- Guides a portion of wet cat food from a cold store down to a bowl; a plunger pushes it through with up to 90 N.
- Datum: top of the round kerb it hangs on, bore 73.6 mm, outside 77.6 mm; z up, all parts coaxial.
- Above: a steel pan, underside at z = 2. Its 64.4 mm outlet is sunk to z = 0.4 and ramps up to z = 2 at 71 mm diameter.
- Plunger: soft scraper, 63.8 mm across, comes out of a 62 mm cell and travels right through. It should wipe the whole bore.
- Below: a deck collar, bore 72.1 to 72.3 mm, from z = -67.5 to -78. A swinging gate's flat face passes at z = -79.
- A silicone seal grips the lowest 5 mm of the outside and needs 2 mm above the gate.
- Lifts out upward for washing, without tools. Food contact, about 5 °C.
- One per feeder, 10,000 a year.

PP suits food, cold and washing, and a moulded tube needs no joint where food could lodge.

Draft and wiping pull against each other in a long bore. I let it widen downward by 0.3° a side, from 62 mm at the throat to 62.8 mm at the foot. Food moves into more room, and the 63.8 mm scraper still presses by 0.5 mm a side at the end. The outside's 0.6° would open the foot to 63.6 mm and leave the lip only 0.1 mm a side. That is too little: a PP bore of this size can come out 0.3 mm over size, and the lip would then miss the foot by about 0.05 mm a side and leave food there. At 0.3° such a bore is still pressed by about 0.35 mm a side. So little draft needs a core polished lengthwise. The outside tapers the other way, so the wall thins from about 3 mm to 1.9 mm. The two mould halves part in the throat.

A 77.6 mm rim, 1.9 mm thick, hangs on the kerb and carries the push. Inside it a funnel follows the pan's sunken outlet with about 0.4 mm of gap.

Four thin fins centre the tube. They measure 73.2 mm across at the top and narrow to 71.7 mm, so they drop in easily and end 0.3 mm a side clear of the deck's collar. They stop 5 mm above the foot to leave the seal its seat.

The part in CadQuery (millimetres):

```python
"""Chute. Its bore widens downward, and the scraper should wipe all of it; four ribs centre it in the kerb and in the deck's collar."""

from math import radians, tan
import cadquery as cq

THIN = 2
FINE = 0.6
LINER_Z = 133
FLOOR = LINER_Z + THIN  # a height in the feeder, like LINER_Z, PAN_Z, CHUTE_END and KERB_TOP; the part is drawn with KERB_TOP at z = 0
PLATE_T = 5
PAN_Z = FLOOR + PLATE_T

CELL_D = 62
CHUTE_END, CHUTE_WALL, CHUTE_GUIDE, CHUTE_RIM, KERB_TOP = 61, 1.5, 36.6, 38.8, PAN_Z - THIN
SLEEVE_H = 5


def rib(length, depth, angle, t):
    """A rib that hangs from z = 0 and is t thick at the tip."""
    width = t + 2 * depth * tan(radians(FINE))
    return (
        cq.Workplane("XY")
        .workplane(invert=True)
        .rect(length, width)
        .extrude(depth, taper=FINE)
        .rotate((0, 0, 0), (0, 0, 1), angle)
    )


def turned(*points):
    """A body of revolution from its (r, z) outline."""
    return cq.Workplane("XZ").polyline(points).close().revolve(360, (0, 0), (0, 1))


r, top, low = CELL_D / 2, PAN_Z - 0.1 - KERB_TOP, CHUTE_END - KERB_TOP
lean = -low * tan(radians(FINE))
end = r + lean + CHUTE_WALL
bore = r - low * tan(radians(FINE / 2))  # at the foot: with half the draft, the scraper still presses there

chute = turned((0, top), (CHUTE_RIM, top), (CHUTE_RIM, 0), (end + lean + 1.2, 0), (end + lean, -2), (end, low), (0, low))
for angle in (45, 135):
    chute = chute.union(rib(2 * CHUTE_GUIDE, -(low + SLEEVE_H), angle, 1))
chute = chute.cut(turned((0, top), (r + 5.2, top), (r, top - 3), (bore, low), (0, low)))

result = chute
```
